This is the handle that unlatches an optical module and then pulls it from its cage. Datum: its pivot axis, x forward, z up, millimetres.

The nose's flanks lie at y=±6.25. Each carries a 1.4 stud on the axis, ending at y=±7.0; a 1.4 stop pin 3.2 away, 80° above forward; and a conical bump at x=−5.1, z=−0.15, 1.45 across the base and 0.3 high with 40° flanks.

Upright, the handle must clear ridges up to z=7.35 and lugs behind x=−3.4 above z=6.15. It swings forward 90°. In doing so it must press down a latch tail, 13.9 wide, whose top lies at z=−1.57 under the pivot, by at least 0.7. Upright it must leave the tail alone and stay put.

Width at rest: 14.0 at most. A finger opens it with up to 10 N, then pulls with 12.5 N. Make 500,000 a year.

The legs must spring over studs and bumps, so the handle is one piece of half-hard 304 stainless, 0.6 mm thick, stamped and folded, then tumbled for the fingers. It is 13.9 mm wide and clears the flanks by 0.1 mm a side.

Each leg's lower end is a lobe of 1.55 mm radius, centred 0.85 mm ahead of the stud. Upright, its lowest point is at z=−1.55, just off the tail. After 90° it is at −2.40, so it presses the tail down by 0.83 mm.

A curved slot runs along the stop pin and ends the swing both ways. A 1.1 mm hole rests on the bump's flank with the leg spread by 0.05 mm, which removes rattle; opening must spread the leg to 0.2 mm.

The crossbar's underside is at z=7.85, 0.5 mm above the ridges. A tab 2.8 mm wide turns down at its front for a fingernail. Finger force still needs a test.

CAD program (OpenSCAD, mm):

```openscad
// Bail. Origin: on the studs' axis. The constants count x from the module's rear tip and z from its belly.

$fn = 96;

LENGTH = 56.4;
BAIL_T = 0.6;
BAIL_R = 0.6;
BAIL_W = 13.9;
BAIL_Z = 10.5;
BAR_X = 51.2;
BAR_END = 54.2;
TAB_W = 2.8;
TAB_END = 54.9;
TAB_DROP = 1.9;
BAR_REAR = [[51.15, 0], [51.05, 1.9], [50.9, 3.9]];  // waves, from the middle outward
BAR_FRONT = [[53.6, TAB_W / 2], [53.35, 3.2], [53.6, 4.6]];
// heights
LEG_X = 47.5;
LEG_R = 1.2;
HEEL_Z = 3.6;
NAPE_Z = 7.4;
BROW_Z = 8.4;
CHEEK_Z = 5.2;
PIVOT_X = 54.0;
PIVOT_Z = 2.05;
STUD_D = 1.4;
PLAY = 0.1;
SWING = 90;
LOBE_R = 1.55;  // centred 0.85 ahead of the stud
// stop pin, and the degrees cut from each end of its slot's middle line to take up PLAY
PIN_R = 3.2;
PIN_ANGLE = 80;
PIN_D = 1.4;
PIN_SLACK = 1.6;
BUMP_X = 48.9;
BUMP_Z = 1.9;
DETENT_D = 1.1;

top = BAIL_Z - PIVOT_Z;
outer = BAIL_R + BAIL_T;
eps = 0.01;

function polar(radius, angle) = radius * [cos(angle), sin(angle)];

function arc(radius, start, end, centre = [0, 0]) =
    let (n = max(1, ceil($fn * abs(end - start) / 360)))
    [for (i = [0:n]) centre + polar(radius, start + (end - start) * i / n)];

// The corner at p, between its neighbours a and b, rounded to radius r
function corner(a, p, b, r) =
    let (
        u = (a - p) / norm(a - p),
        v = (b - p) / norm(b - p),
        half = acos(u * v) / 2,
        centre = p + (u + v) / norm(u + v) * r / sin(half),
        from = p + u * r / tan(half) - centre,
        to = p + v * r / tan(half) - centre,
        start = atan2(from.y, from.x),
        turn = (atan2(to.y, to.x) - start + 540) % 360 - 180
    )
    arc(r, start, start + turn, centre);

// An outline from corners given as [x, y, radius]
function rounded(points) =
    let (n = len(points), p = [for (q = points) [q.x, q.y]])
    [for (i = [0:n - 1])
        each points[i].z > 0
            ? corner(p[(i + n - 1) % n], p[i], p[(i + 1) % n], points[i].z)
            : [p[i]]];

function span(v) = abs(v.x) + abs(v.y);

// A smooth cubic curve through four points, with the directions of its ends
function spline(p, first, last, steps = 16) =
    let (
        h = [for (i = [0:2]) norm(p[i + 1] - p[i])],
        d = [for (i = [0:2]) (p[i + 1] - p[i]) / h[i]],
        m0 = first / span(first) * span(d[0] - h[0] * (d[1] - d[0]) / (h[0] + h[1])),
        m3 = last / span(last) * span(d[2] + h[2] * (d[2] - d[1]) / (h[1] + h[2])),
        // equal curvature on both sides of the inner points
        a = 3 * (h[1] * d[0] + h[0] * d[1]) - h[1] * m0,
        b = 3 * (h[2] * d[1] + h[1] * d[2]) - h[1] * m3,
        k = 4 * (h[0] + h[1]) * (h[1] + h[2]) - h[0] * h[2],
        m = [
            m0,
            (2 * (h[1] + h[2]) * a - h[0] * b) / k,
            (2 * (h[0] + h[1]) * b - h[2] * a) / k,
            m3
        ]
    )
    concat(
        [for (i = [0:2], j = [0:steps - 1])
            let (s = j / steps, q = 1 - s)
            p[i] * (1 + 2 * s) * q * q
                + m[i] * h[i] * s * q * q
                + p[i + 1] * s * s * (3 - 2 * s)
                - m[i + 1] * h[i] * s * s * q],
        [p[3]]
    );

module pin_slot() {
    start = PIN_ANGLE + PIN_SLACK;
    end = PIN_ANGLE + SWING - PIN_SLACK;
    near = PIN_R - PIN_D / 2 - PLAY;
    far = PIN_R + PIN_D / 2 + PLAY;
    polygon(concat(arc(near, start, end), arc(far, end, start)));
    for (angle = [start, end])
        rotate(angle) translate([PIN_R, 0]) circle(PIN_D / 2 + PLAY);
}

// A leg up to its bend, with its holes for the stud, stop pin and detent.
module bail_leg() {
    leg_top = BAIL_Z - outer;
    bottom = PIVOT_Z - LOBE_R;
    translate([0, BAIL_W / 2, 0])
        rotate([90, 0, 0])
            linear_extrude(BAIL_T)
                difference() {
                    translate([-PIVOT_X, -PIVOT_Z])
                        polygon(rounded([
                            [BAR_X, leg_top, 0],
                            [BAR_X, NAPE_Z, LEG_R],
                            [LEG_X, HEEL_Z, LEG_R],
                            [LEG_X, bottom, LEG_R],
                            [LENGTH, bottom, LOBE_R],
                            [LENGTH, CHEEK_Z, LEG_R],
                            [BAR_END, BROW_Z, LEG_R],
                            [BAR_END, leg_top, 0]
                        ]));
                    circle(d = STUD_D + PLAY);
                    translate([BUMP_X - PIVOT_X, BUMP_Z - PIVOT_Z]) circle(d = DETENT_D);
                    pin_slot();
                }
}

// The wavy crossbar between its bends.
module bail_bar() {
    edge = BAIL_W / 2 - outer;
    root = TAB_END - outer;
    rear = spline(concat(BAR_REAR, [[BAR_X, edge]]), [0, 1], [0, 1]);
    front = spline(concat(BAR_FRONT, [[BAR_END, edge]]), [-1, 2], [0, 1]);
    half = concat(
        rear,
        [for (i = [len(front) - 1:-1:0]) front[i]],
        [[root, TAB_W / 2]]
    );
    // One smooth rear edge, joined at the middle
    outline = concat(half, [for (i = [len(half) - 1:-1:1]) [half[i].x, -half[i].y]]);
    translate([-PIVOT_X, 0, top - BAIL_T])
        linear_extrude(BAIL_T)
            polygon(outline);
}

// The section of a bend, about its centre, with a straight end of length drop.
module bend(drop = eps) {
    polygon(concat(
        [[outer, -drop]],
        arc(outer, 0, 90),
        [[-eps, outer], [-eps, BAIL_R]],
        arc(BAIL_R, 90, 0),
        [[BAIL_R, -drop]]
    ));
}

module side_bend() {
    translate([BAR_X - PIVOT_X, BAIL_W / 2 - outer, top - outer])
        rotate([90, 0, 90])
            linear_extrude(BAR_END - BAR_X)
                bend();
}

// Finger tab
module tab() {
    tab_x = TAB_END - PIVOT_X;
    translate([tab_x - outer, 0, top - outer])
        rotate([90, 0, 0])
            linear_extrude(TAB_W, center = true)
                bend(TAB_DROP - outer);
}

union() {
    for (side = [0, 1])
        mirror([0, side, 0]) {
            bail_leg();
            side_bend();
        }
    bail_bar();
    tab();
}
```
